- The pad sits under the frame of a small quadcopter. It spaces the battery from the frame and stops it sliding.
- Datum: centre of the frame's flat underside, rear toward +y. Here the frame is mainly two 3.5 mm bars that cross at 45 degrees to x and y.
- A 10 mm wide strap runs down at x = ±7.6, passes beneath the pad and then holds the battery.
- Battery wires come down through the frame from y = 7.4 rearward. Their cable tie, from y = 10 to 15, hangs 2.95 mm below the frame. Screw heads elsewhere hang up to 2 mm.
- The battery must touch none of these. The strap adds 1.2 mm under the pad.
- Load: a 25 g battery at 60 m/s², and up to 20 N when someone presses the craft onto a table.
- Quantity: 10,000 a year.

The battery has to be gripped and held clear of a tie that hangs 2.95 mm down. The rubber never touches the battery, as the strap lies between them: the rubber grips the strap, and the strap grips the battery. At 60 m/s² the 25 g battery pulls with 0.025 x 60 = 1.5 N. With a friction of about 0.3 the strap must press on it with 1.5 / 0.3 = 5 N, so it has to be drawn tight. At 3 mm thick the pad is already level with the tie, and the strap's 1.2 mm gives the real clearance of 1.25 mm.

In plan it is 15 x 13 mm. The 15 mm fits between the strap's two legs with 0.1 mm on each side, so the strap also keeps the pad in place. The 13 mm is wider than the strap and ends 0.9 mm before the battery wires. Only the rubber between the bars and the 10 mm strap carries load. That is about 90 mm², so 20 N gives 20 / 90 = 0.22 MPa, which is light for rubber.

It is cut from self-adhesive sheet with a steel-rule die. The 2 mm corner radii suit a bent rule and give the adhesive no sharp corner to peel from.

The part in FreeCAD (millimetres):

```python
"""Battery pad. z = 0 is its lower face, on the strap; its top, at z = GRIP_T, sticks to the frame's underside."""

import FreeCAD as App
import Part
from FreeCAD import Vector

GRIP_PAD, GRIP_T = (15, 13), 3  # it keeps the battery off the screw heads, the lead and its tie

pad = Part.makeBox(*GRIP_PAD, GRIP_T, Vector(-GRIP_PAD[0] / 2, -GRIP_PAD[1] / 2, 0))
corners = [e for e in pad.Edges if abs(e.CenterOfMass.z - GRIP_T / 2) < 1e-6]
pad = pad.makeFillet(2, corners)

result = pad
Part.show(result)
```
